A robot joint is locked when a spring drops a pin between the arms of a steel star on the motor shaft. A solenoid lifts the pin again. Design the pin. Heights count from its lower end.

- It slides 3.5 mm in a 9.0 mm bore.
- When it is down, the 2 mm thick star lies from 0.7 to 2.7 mm and strikes it from the side at up to 3,030 rpm. The star then leans on it with about 150 N.
- The solenoid's plunger is a 3.9 mm rod with an M3 stud 3 mm long.
- A coil spring, 6.4 mm outside, surrounds the rod and presses the pin down. It is 6.2 mm long when the pin is lifted.
- The solenoid's nose, on which the spring bears, is then at 9.7 mm.
- The solenoid pulls only 1.8 N when hot, and the pin must drop fast.
- 9,000 are needed a year.

The pin must be hard where it is struck, light, and have room for spring and stud. It is turned from 42CrMo4 bar, then hardened and tempered, because the star's edge would dent soft steel.

The outside is 8.9 mm, which leaves 0.1 mm of play in the bore. One plain cylinder both slides and takes the blow.

The pin is a cup. Its floor is 9.7 - 6.2 = 3.5 mm thick, as nose and spring require, and is tapped M3 for the stud. The star strikes between 0.7 and 2.7 mm, so the blow lands on this floor and not on the 1.05 mm wall above it. The pocket is 6.8 mm wide and keeps the 6.4 mm spring upright.

At 9 mm tall the pin stops 0.7 mm short of the solenoid's nose. It weighs about 335 mm³ x 7.85 = 2.6 g. Small chamfers at both ends help it into the bore.

The part in build123d (millimetres):

```python
"""Brake pin. A cup on the plunger's M3 stud, with the spring in it. The bore guides it by the same face that the star strikes.
At full speed it sinks over 1 mm between two arms."""

from build123d import *

PIN = 9
PIN_PLAY = 0.1
PIN_HEIGHT = 9
PIN_POCKET = 6.8
PIN_FLOOR = 3.5


def outline(points, plane=Plane.XY):
    """A polygon. A third number at a corner chamfers it, or rounds it if it is negative."""
    with BuildSketch(plane) as sketch:
        with BuildLine():
            Polyline(*[p[:2] for p in points], close=True)
        make_face()
        for x, y, size in (p for p in points if len(p) == 3):
            corner = sketch.vertices().sort_by_distance((x, y, 0))[0]
            chamfer(corner, size) if size > 0 else fillet(corner, -size)
    return sketch.sketch


def section(points):
    """The half section (radius, z) of a round piece."""
    return outline(points, Plane.XZ)


def brake_pin_section():
    outer, pocket = (PIN - PIN_PLAY) / 2, PIN_POCKET / 2
    return section([(1.5, 0), (outer, 0, 0.2), (outer, PIN_HEIGHT, 0.3), (pocket, PIN_HEIGHT), (pocket, PIN_FLOOR), (1.5, PIN_FLOOR)])


half_section = brake_pin_section()

with BuildPart() as part:
    revolve(half_section, Axis.Z)

result = part.part
```
